- A clear cover over a wide-angle camera lens on a robotic mower, which has three such cameras: 30,000 covers a year.
- It is bonded to the flat floor of a dished cup. The floor is 15.4 mm across its short way and has a 10.5 mm hole for the lens in its middle.
- The cup's rim stands 5.3 mm above that floor; the cover should stay below it.
- The lens front is 9 mm across and lies 0.2 mm below the floor, on the hole's axis.
- The picture must not be distorted, and the view to the sides should stay open.
- Rain, water jets, sun, grass juice and wiping with a cloth.

A lens so close behind the cover sees any change in thickness. So the cover is a flat disc, 14 mm across and 1.8 mm thick, with a flat recess 11 mm wide and 0.5 mm deep underneath. That leaves a parallel 1.3 mm wall, which shifts a slanting ray a little but doesn't turn it. Seen from the middle of the lens front, the view passes through these flat faces out to about 82° off the axis; a ray from the very edge of the lens front does so up to about 55°. A dome 4.4 mm high with a clear side wall would bend all that lies between about 48° and 71° by up to about 9°, in the rounded corner of roof and wall, and its sloping faces would come to a point on the lens's axis.

The disc's top ends 3.5 mm below the cup's rim, so a flat object meets the rim first; a cloth gives way into the dish and does rub the cover. Underneath, the recess leaves the lens 0.7 mm. Without it there would be only 0.2 mm, which the tolerances of cup and camera could use up.

Round the recess stays a bonding ring 1.5 mm wide. It clears the 10.5 mm hole and still fits the 15.4 mm floor, with 0.7 mm to spare on either side. The disc's edge takes a fan gate: its mark stays away from the view, and the plastic enters as a broad front, not as a jet that would leave flow lines across the picture. I choose polycarbonate for its toughness and mould it in a polished cavity. Bare, it yellows in the sun and a gritty cloth scratches it, so I choose a UV-stabilised grade with a weatherproof hard coat on the outside, as on car headlamps. The coat is put on after moulding, and the underside stays bare for the glue. It is only about 0.01 mm thick, so the model below doesn't draw it.

CAD program (build123d, mm):

```python
"""Camera window."""

from build123d import *

WINDOW_D, WINDOW_T = 14, 1.8
RECESS_D, RECESS_H = 11, 0.5  # keeps the window off the lens


def outline(points):
    """A flat face through (x, y) or (x, y, corner radius)."""
    face = Face(Wire.make_polygon([p[:2] for p in points]))
    for p in points:
        if len(p) > 2 and p[2]:
            face = face.fillet_2d(p[2], [face.vertices().sort_by_distance((*p[:2], 0))[0]])
    return face if face.normal_at().Z > 0 else -face


def turned(points):
    """A profile of (radius, z) or (radius, z, corner radius), revolved about z."""
    return Solid.revolve(Plane.XZ * outline(points), 360, Axis.Z)


r, recess = WINDOW_D / 2, RECESS_D / 2
with BuildPart() as window:
    # flat, parallel faces, so that the picture stays true; the hard coat on the upper one isn't drawn
    add(turned([(recess, 0), (r, 0), (r - 0.05, WINDOW_T), (0, WINDOW_T), (0, RECESS_H), (recess - 0.02, RECESS_H)]))

result = window.part
```
